In a toy that steers itself, a driven pair of wheels sits in a housing that turns freely about an upright axis. Design that housing.

Datum: where the upright axis crosses the wheel axle, 10 mm above the floor.
- Gear case above: flat face at z 12, with a socket 6.1 to 6.2 across and 5.6 deep.
- A 2 mm spindle comes down the axis. Its pinion, 6.3 across, fills z 3 to 7 and is pressed on from below after the housing is in place. It must keep the housing from dropping out.
- Axle 2 mm, along y, fitted from below as a set. Between y -6.8 and 6.4 it carries a gear 11 across and a tyre 20 across (y 3.7 to 6.3). A second wheel's hub begins at y -8.6, with its tyre at -11.4.
- A cover closes the bottom at z -7. Its two tongues, 1.9 wide, stand under the axle at y ±7 to ±8.2 and reach up to z -1.05, so that the axle can't drop. Two tapping screws ST2.2 x 8 hold it, through posts at x ±10.3 that end at z -4.4.
- All turns inside a bore 35 across.
- 34 N on the wheels when a child leans on the toy. Up to 160 rpm. 200,000 a year.

The housing is its own bearing at both axes, so it is moulded in acetal, which runs on steel and nylon with little grease.

It is a drum of 16.3 mm radius with two flats 17 mm apart, open below. That leaves 1.2 mm inside the 35 mm bore and lets the second wheel stand outside a flat. Each flat has a slot, rounded at the top to 2.1 mm, so the finished axle set lifts straight in. At worst all 34 N comes on the outer tyre. The near wall, 1.5 mm thick, then carries 34 × 19.15/15.5 = 42 N, or 42/(1.5 × 2) = 14 MPa, which acetal bears.

On top a hollow journal, 5.9 to 6 mm across and 5.3 mm long, runs in the gear case's socket, and the shoulder round it takes the load. Inside, a boss ends 0.4 mm above the pinion, which therefore keeps the cage from falling out.

Two more bosses at x ±10.3 mm take the cover's screws. They are cored from above, so that they don't sink.

The part in OpenSCAD (millimetres):

```openscad
// Wheel cage. The origin lies on the floor, 10 mm below the brief's datum.

$fn = 96;

WALL = 1.5;
PIN_DRAFT = 0.6;  // on bosses, ribs and cores
EDGE_LEAN = 2.5;  // on the edges of openings, where a mould's halves shut on each other
PLAY = 0.2;  // between mouldings that run on each other
LEAD_IN = 0.3;
RUN_BORE = 2.1;
LOOSE_BORE = 2.2;
SCREW_L = 8;
PILOT = 1.75;
CLEAR = 2.5;
BOSS_D = 5;
AXLE_Z = 10;
SPINDLE_Z = 13;
TURRET_PINION_H = 4;  // it is pressed on flush with the spindle's end
CAGE_R = 16.3;
CAGE_W = 17;
CAGE_Z = 3;
CAGE_TOP = 22;
CAGE_SCREW_X = 10.3;
CAGE_BOSS_Z = 5.6;
SWIVEL_D = 6;
SWIVEL_TOP = 27.3;

ceiling = CAGE_TOP - WALL;
thrust = SPINDLE_Z + TURRET_PINION_H + 2 * PLAY;
eps = 0.01;

function slope(degrees) = tan(degrees);

// An upright boss or core pin, d across at its tip and drafted from there to its root.
module post(x, d, root, tip) {
    length = abs(tip - root);
    root_r = d / 2 + length * slope(PIN_DRAFT);
    translate([x, 0, min(root, tip)])
        cylinder(h = length, r1 = tip > root ? root_r : d / 2, r2 = tip > root ? d / 2 : root_r);
}

// A lead-in at the mouth of a hole that goes up.
module lead_in(d) {
    translate([0, 0, -eps])
        cylinder(h = LEAD_IN + 0.1 + eps, r1 = d / 2 + LEAD_IN + eps, r2 = d / 2 - 0.1);
}

// A pin hole with a lead-in at its mouth.
module bore(x, d, mouth, end) {
    translate([x, 0, mouth]) {
        translate([0, 0, -eps]) cylinder(h = end - mouth + eps, d = d);
        lead_in(d);
    }
}

// A drafted hole with a lead-in, for a tapping screw.
module pilot(x, mouth, depth, d = PILOT) {
    translate([x, 0, mouth]) {
        cylinder(h = depth, r1 = d / 2, r2 = d / 2 - depth * slope(PIN_DRAFT));
        lead_in(d);
    }
}

// The cage as one solid; inset, the room in it. It can reach below the cage's rim.
module cage_body(inset = 0, below = 0) {
    top = CAGE_TOP - inset;
    radius = CAGE_R - inset;
    half = CAGE_W / 2 - inset;
    lean = (top - CAGE_Z) * slope(PIN_DRAFT);
    foot = half + below * slope(PIN_DRAFT);
    intersection() {
        post(0, 2 * (radius - lean), CAGE_Z - below, top);
        rotate([90, 0, 90])
            linear_extrude(4 * CAGE_R, center = true)
                polygon([
                    [-foot, CAGE_Z - below],
                    [foot, CAGE_Z - below],
                    [half - lean, top],
                    [lean - half, top]
                ]);
    }
}

// Open below, for the drive axle.
module axle_slots() {
    radius = RUN_BORE / 2;
    wider = (AXLE_Z - CAGE_Z + eps) * slope(EDGE_LEAN);
    rotate([90, 0, 0])
        linear_extrude(CAGE_W + 2, center = true) {
            translate([0, AXLE_Z]) circle(radius);
            polygon([
                [radius, AXLE_Z],
                [-radius, AXLE_Z],
                [-radius - wider, CAGE_Z - eps],
                [radius + wider, CAGE_Z - eps]
            ]);
        }
}

difference() {
    union() {
        difference() {
            cage_body();
            cage_body(WALL, eps);
            axle_slots();
        }
        // journal, and the boss over the pinion
        post(0, SWIVEL_D - 0.1, CAGE_TOP - eps, SWIVEL_TOP);
        post(0, BOSS_D, ceiling + eps, thrust);
        for (x = [CAGE_SCREW_X, -CAGE_SCREW_X])
            post(x, BOSS_D, ceiling + eps, CAGE_BOSS_Z);
    }
    bore(0, RUN_BORE, thrust, CAGE_TOP + eps);
    post(0, LOOSE_BORE, SWIVEL_TOP + eps, CAGE_TOP);
    for (x = [CAGE_SCREW_X, -CAGE_SCREW_X]) {  // the screw's hole, and a core from above
        pilot(x, CAGE_BOSS_Z, SCREW_L);
        post(x, CLEAR, CAGE_TOP + eps, CAGE_BOSS_Z + SCREW_L + WALL);
    }
}
```
